- Job: the shell of a dry housing for power electronics on an underwater vehicle, at 300 m depth (3.0 MPa outside).
- Datum: the connector end's face.
- A cap closes each end: a 29 mm spigot of 99.94 mm with two 3.5 mm O-rings, the first groove 12 mm in. Three M4 radial screws sit 6 mm in, at 30, 150 and 270 degrees, on a step of 101.9 mm.
- A tray 405 mm long stands on one cap's spigot and must clear the other's.
- Sprung aluminium rings on the tray, 98.08 mm across when free, slide in and must press on the wall to shed heat.
- Two saddles 15 mm wide, with straps, carry the housing at 97 and 360 mm. It must not slide in them.
- Salt water outside; the caps come off for service.
- The connector end's cap carries the zinc anode and the earth stud for the whole housing, which holds 500 V. The saddles are plastic, so only the radial screws join the tube to both.
- Four a year.

Pressure, heat and two sealed ends shape this tube. It is turned from thick drawn 6061-T6, then anodised, and painted on the outside only: paint in the bore would jam the caps, which have 0.03 mm of room all round, and hold back the heat. The seats of the radial screws' heads stay bare metal, so that the cap's anode and earth reach the tube.

The heat rings need a true wall, so the bore is 98 mm H8 from end to end, cut in one chucking. Each end opens to a 100 mm seal land. At the screw holes it is 102 mm wide, with a taper between, so the O-rings pass the holes without touching them.

The outside is 110 mm. Two grooves, 1 mm deep and 15.6 mm wide, take saddles and straps and stop any sliding. There the wall is thinnest between the caps, 5 mm, and the hoop stress is 2 × 3.0 × 54² / (54² − 49²) = 34 MPa. The alloy yields at about 240.

The length of 470 mm holds two spigots and the tray, 463 mm together, with 7 mm to spare. The groove edges are broken by 0.3 mm.

The part in build123d (millimetres):

```python
"""Large tube. Bored from end to end, H8, for the heat bridges."""

import math
from build123d import *

CLEAR = {3: 3.4, 4: 4.5, 5: 5.5, 6: 6.6, 8: 9}
RELIEF, RELIEF_TAPER = {2: 1.2, 3: 2, 3.5: 2}, 2.5  # by cord: a bore is so much wider at its screw holes, and the O-ring passes them without touching
LEAD = -0.5  # lead-in chamfer; in an outline a negative edge is a chamfer and a positive one a radius
EDGE_BREAK = 0.3  # chamfer on the edges of the saddle grooves
LOW = (110, 98, 100, 470, 3.5)
LOW_AT = (-262, 218, 108)
CAP_SPIGOT = 29
CAP_SCREW_Z = 6
SADDLE_T = 15
STRAP_GROOVE = 1
CRADLE_X = (-165, 98)
X, Y, Z = Vector(1, 0, 0), Vector(0, 1, 0), Vector(0, 0, 1)
UP_FROM, DOWN_FROM = (Align.CENTER, Align.CENTER, Align.MIN), (Align.CENTER, Align.CENTER, Align.MAX)


def at(point, out=Z, across=None):
    """A place whose z points out of the work: holes and screws go in against it."""
    out = Vector(out)
    return Location(Plane(point, across or (X if abs(out.normalized().X) < 0.9 else Y), out))


def polar(r, angle):
    return r * math.cos(math.radians(angle)), r * math.sin(math.radians(angle))


def radial(d, z, count, first=0):
    """Places round a tube of diameter d, for screws that point at its axis."""
    return [at((*polar(d / 2, a), z), polar(1, a), Z) for a in (first + 360 * k / count for k in range(count))]


def outline(corners, plane=Plane.XY):
    """A sketch through corners (x, y) or (x, y, edge)."""
    spots, ends = [Vector(c[0], c[1]) for c in corners], []
    for k, (corner, spot) in enumerate(zip(corners, spots)):
        edge = corner[2] if len(corner) > 2 else 0
        back, on = (spots[k - 1] - spot).normalized(), (spots[(k + 1) % len(spots)] - spot).normalized()
        half = math.radians(back.get_angle(on)) / 2
        setback = edge / math.tan(half) if edge > 0 else -edge
        crest = spot + (back + on).normalized() * (edge / math.sin(half) - edge) if edge > 0 else None
        ends.append((spot + back * setback, crest, spot + on * setback))
    with BuildSketch(plane) as sketch:
        with BuildLine():
            for k, (first, crest, last) in enumerate(ends):
                if (first - ends[k - 1][2]).length > 1e-6:
                    Line(ends[k - 1][2], first)
                if crest is not None:
                    ThreePointArc(first, crest, last)
                elif (last - first).length > 1e-6:
                    Line(first, last)
        make_face()
    return sketch.sketch


def section(steps):
    """The half section of a turned piece, through (diameter, z) or (diameter, z, edge)."""
    return outline([(s[0] / 2, *s[1:]) for s in steps], Plane.XZ)


def relief(land, cord, screw):
    """A bore's mouth whose screw holes lie so far in, as (diameter, depth): wide until past the holes, then a taper to the seal land."""
    wide, end = land + RELIEF[cord], screw + (2.2 if cord == 2 else 2.8)
    return [(wide + 0.8, 0), (wide, 0.8), (wide, end), (land, end + RELIEF_TAPER)]


def mouth(land, cord, screw, z=0, way=1):
    return [(d, z + way * depth) for d, depth in relief(land, cord, screw)]


def drill(places, d, depth, point=False):
    with Locations(*places):
        Cylinder(d / 2, depth, align=DOWN_FROM, mode=Mode.SUBTRACT)
    if point:
        with Locations(*[p * Pos(0, 0, -depth) * Rot(180, 0, 0) for p in places]):
            Cone(d / 2, 0, d / 2 / math.tan(math.radians(59)), align=UP_FROM, mode=Mode.SUBTRACT)


def saddle_grooves(d, stations):
    """Each takes a saddle and its strap, and keeps the housing from sliding."""
    floor, half = d - 2 * STRAP_GROOVE, SADDLE_T / 2 + 0.3
    return [corner for z in sorted(stations) for corner in ((d, z - half, -EDGE_BREAK), (floor, z - half), (floor, z + half), (d, z + half, -EDGE_BREAK))]


def housing_tube(d, bore, land, length, cord, saddles):
    deep = CAP_SPIGOT + 2
    with BuildPart() as piece:
        revolve(section([(d, 0, LEAD), *saddle_grooves(d, saddles), (d, length, LEAD), *mouth(land, cord, CAP_SCREW_Z, length, -1), (land, length - deep), (bore, length - deep - 3),
                         (bore, deep + 3), (land, deep), *reversed(mouth(land, cord, CAP_SCREW_Z))]), Axis.Z)
        drill(radial(d, CAP_SCREW_Z, 3, 30) + radial(d, length - CAP_SCREW_Z, 3, 30), CLEAR[4], (d - land) / 2 + 1)
    return piece.part


result = housing_tube(*LOW, [x - LOW_AT[0] for x in CRADLE_X])
```
